A finger's webbing loop hangs on this part, which swings at the end of a link above the finger. The product is a controller worn on the hand.

- Pivot: a 3 mm steel shoulder lying across the finger, with 3.4 mm free for this part's thickness.
- Webbing: 8 mm wide, 1.2 mm thick, threaded by hand. It should pull as squarely to the finger as it can.
- Finger straight: the pivot stands 14 mm above the finger's surface and 10 mm behind the loop.
- Fist: the pivot comes down until the part lies along the finger.
- The loop's bar must be about 16 mm from the pivot, or the linkage doesn't follow the bend.
- Load: 5 N through the loop. Skin contact.
- Make 12,000 a year.

This part changes its angle to the finger as the hand closes. With the finger straight it comes down at about 42°, and in a fist it lies along the finger. A slot square to its length would pull the webbing 48° off square in the first case and 90° off in the second. I turn the slot and the foot by 60°. The pull is then about 12° off square with the hand open and under 30° in a fist.

Turning the slot raises one of its ends toward the outline, so a rounded shoulder carries the acrylic round it. At least 2.3 mm remains everywhere round the 8.6 × 2.2 mm slot, and the bar that takes the loop is 3.4 mm deep.

The piece is laser-cut from 3 mm acrylic sheet. The pivot end has a 4.5 mm radius round a 3.2 mm hole, and every outer corner has at least 3 mm, since it rests on skin.

The part in FreeCAD (millimetres):

```python
"""Loop carrier."""

import FreeCAD as App
import Part
from FreeCAD import Vector
from math import acos, atan2, cos, degrees, dist, radians, sin

SHEET = 3  # extruded acrylic, ordered within 5%
FINGER_CARRIER, FINGER_SKEW = 19, 60  # short enough to be pulled from the start of the bend; its foot is skewed to lie on the finger
CARRIER_R, CARRIER_HALF, CARRIER_CORNER, CARRIER_SHOULDER = 4.5, 7, 3, 100
LOOP_FROM_END, LOOP_SLOT = 4.5, (8.6, 2.2)
PIVOT_HOLE = 3.2


def polar(r, angle, about=(0, 0)):
    return about[0] + r * cos(radians(angle)), about[1] + r * sin(radians(angle))


def heading(a, b):
    return degrees(atan2(b[1] - a[1], b[0] - a[0]))


def tangent_side(a, b):
    """Direction in which the outer tangent from circle a to circle b (x, y, radius) faces, going anticlockwise."""
    return heading(a, b) - degrees(acos((a[2] - b[2]) / dist(a[:2], b[:2])))


def belt(circles):
    """A face drawn tight round circles (x, y, radius), listed anticlockwise."""
    sides = [tangent_side(c, circles[(k + 1) % len(circles)]) for k, c in enumerate(circles)]
    edges = []
    for k, c in enumerate(circles):
        after, sweep = circles[(k + 1) % len(circles)], (sides[k] - sides[k - 1]) % 360
        start, middle, end = [Vector(*polar(c[2], sides[k - 1] + turn, c)) for turn in (0, sweep / 2, sweep)]
        edges.append(Part.Arc(start, middle, end).toShape())
        edges.append(Part.LineSegment(end, Vector(*polar(after[2], sides[k], after))).toShape())
    return Part.Face(Part.Wire(edges))


slot = (FINGER_CARRIER - LOOP_FROM_END, 0)
foot = polar(LOOP_FROM_END - CARRIER_CORNER, -FINGER_SKEW, slot)
corners = [(*polar(CARRIER_HALF - CARRIER_CORNER, way - FINGER_SKEW, foot), CARRIER_CORNER) for way in (-90, 90)]
# a shoulder carries the web round the raised end of the slot
corners.append((*polar(CARRIER_HALF - CARRIER_CORNER, CARRIER_SHOULDER - FINGER_SKEW, slot), CARRIER_CORNER))

part = belt([(0, 0, CARRIER_R), *corners]).extrude(Vector(0, 0, SHEET))
pivot = Part.makeCylinder(PIVOT_HOLE / 2, SHEET)

loop = Part.makeBox(LOOP_SLOT[1], LOOP_SLOT[0], SHEET, Vector(slot[0] - LOOP_SLOT[1] / 2, slot[1] - LOOP_SLOT[0] / 2, 0))
loop = loop.makeFillet(0.5, [e for e in loop.Edges if e.BoundBox.ZLength > SHEET / 2])
loop.rotate(Vector(*slot, 0), Vector(0, 0, 1), -FINGER_SKEW)

result = part.cut(pivot).cut(loop)
Part.show(result)
```
